- Middle section of a motor body: holds the stator stack, carries its torque and leads its heat away. Datum: axis and front joint face; rear joint face at 60 mm.
- Stack: steel, 170.3 mm outside, 80 mm long, front end at −5 mm, fitted from the rear. Its potted end turns are 163 mm across and pass through first. A notch at the bottom, 8.3 mm wide, runs on an 8 mm headed pin at 51 mm.
- Both neighbours have 178 H7 bores, 7.5 mm deep, and need a seal there.
- M8 screws on a 194 mm circle reach 15 mm in: from the front at 31.5° from horizontal, from the rear at 58.5°, in every quadrant. One 8 mm dowel at each end, 8 mm deep, at 58.5° in front, 31.5° behind, both at the upper right seen from the rear.
- On the diagonals, 24 mm washers at 107.5 mm radius must pass outside.
- 86 Nm peak; 130 °C running. Yearly need: 1,500.

Torque and heat both cross the stack's outside, so I rely on a shrink fit in a plain 170 mm bore. Aluminium conducts well and opens by about 0.66 mm at 200 °C, enough to drop the stack in. Cold, the 0.3 mm fit stretches the wall to at most 0.3 / 170 × 70,000 = 124 MPa. At 130 °C about 0.12 mm is left, which I estimate still holds over 1,000 Nm.

A356, gravity die cast, gives the lobed outline without milling. It must be heat treated to T6 before machining: it then yields at about 185 MPa, above the fit's 124 MPa, while as cast it could yield and let the fit go slack. The lobes, 13 mm in radius, surround the M8 threads, and the valleys between them clear the washers, leaving a wall of about 9 mm. The bore stays as cast over the front 2 mm, which makes a ledge for the stack.

Each end has a 178 mm spigot, 7 mm long, with an O-ring groove 1.5 mm deep. The stack swells the body, so the spigots are turned last, true to the stator's bore. The guide pin's head sinks into a counterbore.

The model, in CadQuery:

```python
"""Housing, drawn along Z with the rear toward +Z and Y up. The front joint face is at z = 43, not at the origin."""

import math
import cadquery as cq

EDGE = 0.5
LEAD_IN = 1
PILOT_PLAY = 0.02  # off the diameter of the body's spigots, H7/j6; the housing's are finished with the stator shrunk in
STOCK = 1.5  # on machined faces of castings
DRAFT = 1
HOUSING_DRAFT = 0.6
PITCH = {3: 0.5, 4: 0.7, 5: 0.8, 8: 1.25, 10: 1.5, 12: 1.75}  # ISO 261
TAP_DRILL = {3: 2.5, 4: 3.3, 5: 4.2, 8: 6.8, 10: 8.5, 12: 10.2}
RUN_OUT = 3  # pitches of drilled hole below a blind thread
DIAGONALS = (45, 135, 225, 315)
FRAME, CROWN_R, VALLEY_D = 192, 190, 189
LOBE_CIRCLE, LOBE_R, LOBE_BLEND, LOBE_SPREAD = 194, 13, 4, 13.5  # a lobe on each side of each diagonal
SIDE_LOBES, UPRIGHT_LOBES = ([a + way * LOBE_SPREAD * (-1) ** k for k, a in enumerate(DIAGONALS)] for way in (-1, 1))
HOUSING_FRONT = 43
HOUSING_REAR = 103
HOUSING_MID = (HOUSING_FRONT + HOUSING_REAR) / 2
PILOT_D = 178
PILOT_L = 7
GROOVE_W = 2.65
GROOVE_DEPTH = 1.5
GROOVE_LAND = 2
TIE, TIE_THREAD = 8, 20
DOWEL_DRILL = 7.8
DOWEL_SEAT = 7.97
DOWEL_IN = 8
DOWEL_ROOM = 10
FRONT_DOWEL, REAR_DOWEL = UPRIGHT_LOBES[0], SIDE_LOBES[0]  # angle
STATOR_D = 170
STACK_FRONT = 38
PIN_AT = 94
PIN_L = 10
PIN_IN = 3
PIN_SINK_D = 11.5
PIN_SEAT = STATOR_D / 2 - PIN_IN + PIN_L
NOTCH_DEPTH = 3.4


def polar(radius, angle):
    return radius * math.cos(math.radians(angle)), radius * math.sin(math.radians(angle))


def lean(length, angle):
    return length * math.tan(math.radians(angle))


def turned(corners):
    """Half section revolved about Z, from corners (diameter, z)."""
    return cq.Workplane("XZ").polyline([(d / 2, z) for d, z in corners]).close().revolve(360, (0, 0, 0), (0, 1, 0))


def holes(angles, station, d, depth):
    """Drills on the lobe circle, toward +Z for a positive depth."""
    points = [polar(LOBE_CIRCLE / 2, a) for a in angles]
    return cq.Workplane("XY", origin=(0, 0, station)).pushPoints(points).circle(d / 2).extrude(depth)


def body_outline():
    """Crowned sides, eight lobes for the tie screws, and corner valleys that clear the flange bolts."""
    outline = cq.Sketch().rect(2 * FRAME, LOBE_CIRCLE / 2).rect(LOBE_CIRCLE / 2, 2 * FRAME)
    for angle in (0, 90, 180, 270):
        x, y = polar(CROWN_R - FRAME / 2, angle)
        crown = cq.Location(cq.Vector(x, y, 0), cq.Vector(0, 0, 1), angle)
        outline = outline.push([crown]).circle(CROWN_R, mode="i").reset()
    lobes = [
        cq.Location(cq.Vector(*polar(LOBE_CIRCLE / 2, a), 0), cq.Vector(0, 0, 1), a + 180)
        for a in SIDE_LOBES + UPRIGHT_LOBES
    ]
    outline = outline.circle(VALLEY_D / 2).push(lobes).circle(LOBE_R).reset().clean()
    return outline.vertices().fillet(LOBE_BLEND).reset()


def pilot(d, root, way):
    """Outline of a spigot with its O-ring groove, from the root to the tip."""
    d, groove = d - PILOT_PLAY, d - 2 * GROOVE_DEPTH
    near, far = root + way * GROOVE_LAND, root + way * (GROOVE_LAND + GROOVE_W)
    return [(d, root), (d, near), (groove, near), (groove, far), (d, far), (d, root + way * (PILOT_L - EDGE)), (d - 2 * EDGE, root + way * PILOT_L)]


OUTSIDE = 2 * FRAME  # a diameter beyond every piece


def housing_casting():
    front, back, bore = HOUSING_FRONT - PILOT_L - STOCK, HOUSING_REAR + PILOT_L + STOCK, STATOR_D - 2 * STOCK
    body = (
        cq.Workplane("XY", origin=(0, 0, HOUSING_FRONT - STOCK))
        .placeSketch(body_outline())
        .extrude(HOUSING_REAR - HOUSING_FRONT + 2 * STOCK, taper=HOUSING_DRAFT)
        .mirror("XY", (0, 0, HOUSING_MID))
    )
    spigots = cq.Workplane("XY", origin=(0, 0, front)).circle(PILOT_D / 2 + STOCK).extrude(back - front)
    core = turned([(0, back), (bore, back), (bore - 2 * lean(back - front, DRAFT), front), (0, front)])
    return body.union(spigots).cut(core)


STATOR_SEAT = [(STATOR_D + LEAD_IN, HOUSING_REAR + PILOT_L), (STATOR_D, HOUSING_REAR + PILOT_L - LEAD_IN), (STATOR_D, STACK_FRONT)]

housing = housing_casting()
for root, way in ((HOUSING_FRONT, -1), (HOUSING_REAR, 1)):
    tip, beyond = root + way * PILOT_L, root + way * (PILOT_L + 2 * STOCK)
    housing = housing.cut(turned([*pilot(PILOT_D, root, way), (0, tip), (0, beyond), (OUTSIDE, beyond), (OUTSIDE, root)]))
housing = housing.cut(turned([(0, HOUSING_REAR + PILOT_L), *STATOR_SEAT, (0, STACK_FRONT)]))

for inward, station, lobes, dowel in ((1, HOUSING_FRONT, SIDE_LOBES, FRONT_DOWEL), (-1, HOUSING_REAR, UPRIGHT_LOBES, REAR_DOWEL)):
    housing = (
        housing.cut(holes(lobes, station, TIE, inward * TIE_THREAD))
        .cut(holes(lobes, station, TAP_DRILL[TIE], inward * (TIE_THREAD + RUN_OUT * PITCH[TIE])))
        .cut(holes([dowel], station, DOWEL_SEAT, inward * DOWEL_IN))
        .cut(holes([dowel], station, DOWEL_DRILL, inward * DOWEL_ROOM))
    )

underside = cq.Workplane("XZ", origin=(0, -FRAME / 2, PIN_AT))
pin_sink = underside.circle(PIN_SINK_D / 2).extrude(-(FRAME / 2 - PIN_SEAT))
pin_hole = cq.Workplane("XZ", origin=(0, -FRAME / 2, PIN_AT)).circle(DOWEL_SEAT / 2).extrude(-(FRAME / 2 - STATOR_D / 2 + NOTCH_DEPTH))
housing = housing.cut(pin_sink).cut(pin_hole)

result = housing
```
